At each end of a robot's hull, two bumper arms bolt on from outside through a 4 mm aluminium panel. Something behind the panel must take their screws and lead the load to the hull's side plates, whose inner faces are 388 mm apart. The four M8 screws lie on one level, 113 and 177 mm either side of the middle, and reach 11 mm past the panel. A knock on a bumper's end makes one arm push with 3.5 kN and the other pull with 1.5 kN. Air vents end 22 mm below the screws and a battery tray begins 39 mm above them. Once the hull is closed, nobody can hold nuts inside it. Eighty a year.

Because no spanner reaches inside once the deck is on, the screws need fixed threads. A 12 mm bar of 5052 gives them their full 11 mm, and tapping it costs less than fitting separate nuts. It runs the full 388 mm between the side plates and is welded to both and to the panel, so one arm's push and the other's pull end in the sides and don't bend the thin sheet alone. Its 48 mm height sits off-centre, 13 mm below the screws and 35 mm above. That leaves 9 mm to the vents and 4 mm to the battery tray. The rectangle is laser-cut, and the holes are drilled and tapped in a jig, which sets all four to the arms' spacing.

The part in FreeCAD (millimetres):

```python
"""Arm backing."""

import FreeCAD as App
import Part
from FreeCAD import Vector

HULL_X = 198
WALL = 4
INSIDE = HULL_X - WALL
BUMPER_Z = 305
ARM_X = 145
ARM_SCREW_X = 32
BACKING, BACKING_EDGE = (2 * INSIDE, 48, 12), 13  # takes the arms' screws and leads a bumper's load into the hull's sides
ARM_HOLES = [(s * ARM_X + t * ARM_SCREW_X, BUMPER_Z) for s in (1, -1) for t in (1, -1)]

plate = Part.makeBox(*BACKING, Vector(-BACKING[0] / 2, -BACKING_EDGE, 0))
holes = [Part.makeCylinder(4, BACKING[2] + 2, Vector(x, 0, -1)) for x, _ in ARM_HOLES]

result = plate.cut(holes)
Part.show(result)
```
